Two of these levers close a robot gripper, so we need 2,000 a year. Each turns on a fixed 4 mm pin, which is the origin. At x = 0, y = 55 it carries a finger on a second 4 mm pin. It is driven at x = -24.4, y = -8.9 by a nut with an open slot 8.1 mm high and arms 3.5 mm thick, which end 21.5 mm from the fixed pin's axis, measured level. The slot stays level while the lever swings through 48°, so the drive arm tilts in it from -29° to 19°.

Both pins are held in forks 12.2 mm wide. A parallel link in the same plane comes as close as x = -7.3.

In the worst grip the finger pushes with 350 N toward the fixed pin and 75 N outward, and the nut gives 180 N. The pins are greased.

The drive end has to roll and slide in a level slot while the arm tilts, so I make it a round of 8 mm, which leaves 0.1 mm of play. Behind it the arm narrows to a neck about 4.6 mm wide, which clears the slot's arms at both ends of the swing. The neck sees 180 N at 5.2 mm: about 22 MPa.

The knuckle is a flat profile 12 mm thick, with 0.1 mm free on each side in the forks. It is milled from 6061-T6 plate, with both pivots reamed to 4.03 mm so that it turns on its pins. At the finger the inner edge stops at x = -6 and clears the parallel link.

Between the pivots the body bows outward and is some 10 mm wide. The push from the finger passes beside it and bends it with about 5 N m, or 25 MPa with the thrust. That is far below yield. Black anodising finishes it.

CAD program (build123d, mm):

```python
"""Outer knuckle."""

import math
from typing import NamedTuple
from build123d import *

PITCH = {2: 0.4, 2.5: 0.45, 3: 0.5, 4: 0.7, 5: 0.8, 6: 1}  # ISO 261 coarse
DOWN = (Align.CENTER, Align.CENTER, Align.MAX)


def polar(radius, angle):
    return radius * math.cos(math.radians(angle)), radius * math.sin(math.radians(angle))


LINK_THICK = 12
PIN_D = 4
KNUCKLE = 55
LEVER, LEVER_ANGLE, LEVER_BALL = 26, 20, 8  # inner arm of the outer knuckle


class Holes(NamedTuple):
    """A pattern of like holes; each place's z points out of the piece."""

    name: str
    places: list
    d: float
    depth: float
    kind: str = "drill"  # or tap, ream, flat (a flat bottom)
    sink: float = 0  # diameter of a 90 degree countersink
    blind: bool = False

    core = property(lambda h: round(h.d - PITCH[h.d], 2))  # tap drill
    core_depth = property(lambda h: h.depth + 3 * PITCH[h.d])


def drill(patterns):
    for holes in patterns:
        with Locations(*holes.places):
            with Locations((0, 0, 0.5)):
                Cylinder(holes.d / 2, holes.depth + 0.5, align=DOWN, mode=Mode.SUBTRACT)
            if holes.kind == "tap":
                Cylinder(holes.core / 2, holes.core_depth, align=DOWN, mode=Mode.SUBTRACT)
            if holes.sink:
                with Locations((0, 0, 0.1)):
                    Cone(1, holes.sink / 2 + 0.1, holes.sink / 2 - 0.9, align=DOWN, mode=Mode.SUBTRACT)


def rounded(corners):
    """A flat outline through corners (x, y, radius)."""
    with BuildSketch() as outline:
        Polygon(*[corner[:2] for corner in corners], align=None)
        for x, y, radius in corners:
            if radius:
                fillet(outline.vertices().sort_by_distance((x, y, 0))[0], radius)
    return outline.sketch


KNUCKLE_HOLES = [Holes("pivots", [Pos(0, y, LINK_THICK / 2) for y in (0, KNUCKLE)], PIN_D + 0.03, LINK_THICK, "ream")]


def outer_knuckle_outline():
    def on_lever(along, across, radius=0):
        return *tuple(Vector(along, across).rotate(Axis.Z, 180 + LEVER_ANGLE))[:2], radius

    back, out = polar(LEVER_BALL / 2, 122)  # where the neck leaves the ball
    with BuildSketch() as outline:
        add(rounded([
            on_lever(LEVER + back, out), on_lever(LEVER + back - polar(2.5, 32)[0], out - polar(2.5, 32)[1], 3.5), (10, -7, 7), (30, 47, 6), (-6, KNUCKLE + 9.5, 5.5), (-6, KNUCKLE - 4, 5.5),
            (16, 39, 6), (3, 8, 6), on_lever(LEVER + back - polar(2.5, 32)[0], polar(2.5, 32)[1] - out, 3.5), on_lever(LEVER + back, -out),
        ]))
        with Locations(on_lever(LEVER, 0)[:2]):
            Circle(LEVER_BALL / 2)
    return outline.sketch


with BuildPart() as knuckle:
    extrude(outer_knuckle_outline(), amount=LINK_THICK / 2, both=True)
    drill(KNUCKLE_HOLES)

result = knuckle.part
```
